Two 40 mm conduits run side by side round a robot's pedestal, at radii of 273 and 314 mm, and follow the column as it turns. Over one stretch they would sag onto the base's end stop, and this part holds them up there. Heights count from the foot's surface and angles from the stop's middle. The stop's fixed parts reach 229 mm up, 295 mm out and, beyond a radius of 264 mm, 39° to each side; its lever passes higher, but stays within a radius of 258 mm. Clamps on the column sweep past with their undersides at 269 mm. The pedestal's skirt is 275 mm in radius at the foot and narrows to 252 mm at 25 mm up. Four M6 threads lie 53 mm outside the radial lines at 39° to one side and 49° to the other, 296 and 332 mm along them. The load is about 5 kg of sliding conduit. Build 1,000 a year.

A curved deck on two legs, all from one sheet, spans the stop without touching it. It is 3 mm DC01, laser cut, bent and powder coated.

The deck's top lies at 263 mm: 6 mm under the passing clamps, and its underside is about 30 mm above the stop's fixed parts. It reaches from 264 to 344 mm in radius, which supports both conduits and leaves 6 mm to the lever's path. It spans 88°, 39° to one side of the stop's middle and 49° to the other, and each leg stands 32 mm beyond the deck's end. That leaves 26 mm between the nearer leg and the stop.

Where the deck turns down into each leg, the bend has an inside radius of 30 mm. Conduits drag over this edge at every turn of the column, and a sharp one would saw into them. The lower bends touch nothing and are 3 mm.

Each leg's inner 20 mm is cut away up to 40 mm, to clear the pedestal's skirt. The feet are 32 mm long, with 8 mm holes for M6 screws and wide washers: small bending errors add up over two tall legs, and the play takes them up.

CAD program (build123d, mm):

```python
"""Cable bridge.

z runs up the pedestal's axis from the foot's surface. x looks out through the deck's middle, which lies 5 degrees from the stop's middle, toward the threads at 49 degrees.
"""

from math import cos, radians, sin, tan
from typing import NamedTuple
from build123d import *

X, Y, Z = Vector(1, 0, 0), Vector(0, 1, 0), Vector(0, 0, 1)


class Holes(NamedTuple):
    """Like holes: their mouths, the way out of the metal, and a kind: clear, blind, ream, tap, tap through, pocket or seat."""

    at: list
    out: Vector
    d: float
    depth: float
    kind: str = "clear"
    fine: float = 0

    @property
    def pitch(self):
        return self.fine or COARSE_PITCH[self.d]


class Strip(NamedTuple):
    """Bent sheet: the corners (x, z) of its underside, its edges in y, its thickness and inner bend radius."""

    path: list
    y0: float
    y1: float
    t: float
    r: float


def polar(r, angle):
    return r * cos(radians(angle)), r * sin(radians(angle))


def facing(way, at=(0, 0, 0), turn=0):
    """The place at a point whose z looks that way. Its x lies along X, or along Y if it looks along X, and is then turned."""
    side = Y if abs(way.X) > 0.9 else X
    return Plane(at, x_dir=side - way * side.dot(way), z_dir=way).location * Rot(0, 0, turn)


def point(place, x=0, y=0, z=0):
    return (place * Pos(x, y, z)).position


COARSE_PITCH = {3: 0.5, 4: 0.7, 5: 0.8, 6: 1, 8: 1.25, 10: 1.5, 12: 1.75, 16: 2, 20: 2.5, 24: 3}
TAP_RUN_OUT = 2  # pitches of core hole under a blind thread
DRILL_POINT = 140
EDGE = 0.5  # chamfer of the mouths of seats and reamed holes
BRIDGE_R, BRIDGE_SPAN, BRIDGE_HEIGHT, BRIDGE_T, BRIDGE_BEND_R, BRIDGE_FOOT, BRIDGE_NOTCH = (264, 344), 88, 263, 3, 30, 32, (20, 40)
BRIDGE_LEG = Strip([(0, BRIDGE_HEIGHT - BRIDGE_T), (BRIDGE_BEND_R + 2, BRIDGE_HEIGHT - BRIDGE_T), (BRIDGE_BEND_R + 2, 0), (BRIDGE_BEND_R + 2 + BRIDGE_FOOT, 0)], *BRIDGE_R, BRIDGE_T, BRIDGE_T)
BRIDGE_END = Rot(0, 0, -BRIDGE_SPAN / 2 - 90)
BRIDGE_SCREWS = [(BRIDGE_LEG.path[-1][0] - 11, r) for r in (296, 332)]
BRIDGE_HOLES = Holes([(p.X, side * p.Y, BRIDGE_T) for side in (1, -1) for p in (point(BRIDGE_END, *at) for at in BRIDGE_SCREWS)], Z, 8, BRIDGE_T)


def outline(corners):
    """A polygon; a corner with a third number is rounded to that radius."""
    with BuildSketch() as sketch:
        with BuildLine():
            Polyline([c[:2] for c in corners], close=True)
        make_face()
        for x, y, radius in (c for c in corners if len(c) == 3):
            fillet(sketch.vertices().sort_by_distance((x, y, 0))[0], radius)
    return sketch.sketch.face()


def spun(corners, place=Pos()):
    """The solid that a polygon of (radius, z) sweeps about the z of a place."""
    return place * Solid.revolve(Plane.XZ * outline(corners), 360, Axis.Z)


def prism(face, plane, start, end):
    return Solid.extrude(plane.offset(start) * face, plane.z_dir * (end - start))


def across(face, y0, y1):
    """A face drawn in (x, z), carried from y0 to y1."""
    return prism(face, Plane.XZ, -y0, -y1)


def sector(r0, r1, span):
    with BuildSketch() as sketch:
        with BuildLine():
            inner, outer = (ThreePointArc(polar(r, -span / 2), (r, 0), polar(r, span / 2)) for r in (r0, r1))
            Line(inner @ 0, outer @ 0)
            Line(inner @ 1, outer @ 1)
        make_face()
    return sketch.sketch.face()


def hole_section(holes):
    """Half the section of one hole, from 1 above its mouth. Threads are plain, at the major diameter."""
    r, depth = holes.d / 2, holes.depth
    tip = lambda radius, z: [(radius, z), (0, z - radius / tan(radians(DRILL_POINT / 2)))]
    mouth = [(0, 1), (r + EDGE, 1), (r + EDGE, 0), (r, -EDGE)] if holes.kind in ("seat", "ream") else [(0, 1), (r, 1)]
    if holes.kind == "tap":
        core = r - holes.pitch / 2
        return mouth + [(r, -depth), (core, -depth)] + tip(core, -depth - TAP_RUN_OUT * holes.pitch)
    if holes.kind == "ream":
        return mouth + [(r, -depth), (r - 0.1, -depth), (r - 0.1, -depth - 1), (0, -depth - 1)]
    return mouth + [(r, -depth), (0, -depth)]


def drill(*patterns):
    """Cuts patterns of holes in the part that is being built."""
    for holes in patterns:
        cutter = spun(hole_section(holes))
        add([facing(holes.out, at) * cutter for at in holes.at], mode=Mode.SUBTRACT)


def strip_section(strip, *radii):
    """The section of a sheet with square bends; the first of them may have radii of their own."""
    path = [Vector(*p) for p in strip.path]
    ways = [(b - a).normalized() for a, b in zip(path, path[1:])]
    ups = [Z.cross(way) * strip.t for way in ways]
    under, over = [strip.path[0]], [tuple(path[0] + ups[0])[:2]]
    for k in range(1, len(ways)):
        rises = ways[k - 1].cross(ways[k]).Z > 0
        r = radii[k - 1] if k <= len(radii) else strip.r
        under.append((*strip.path[k], r + strip.t * rises))
        over.append((*tuple(path[k] + ups[k - 1] + ups[k])[:2], r + strip.t * (not rises)))
    return outline(under + [strip.path[-1], tuple(path[-1] + ups[-1])[:2]] + over[::-1])


with BuildPart() as bridge:
    add(BRIDGE_END * across(strip_section(BRIDGE_LEG, BRIDGE_BEND_R), *BRIDGE_R))
    with Locations(BRIDGE_END * Pos(0, BRIDGE_R[0])):
        Box(BRIDGE_LEG.path[-1][0], *BRIDGE_NOTCH, align=Align.MIN, mode=Mode.SUBTRACT)  # it clears the pedestal's skirt
    mirror(about=Plane.XZ)
    extrude(Pos(0, 0, BRIDGE_HEIGHT) * sector(*BRIDGE_R, BRIDGE_SPAN), BRIDGE_T, dir=-Z)
    drill(BRIDGE_HOLES)

result = bridge.part
```
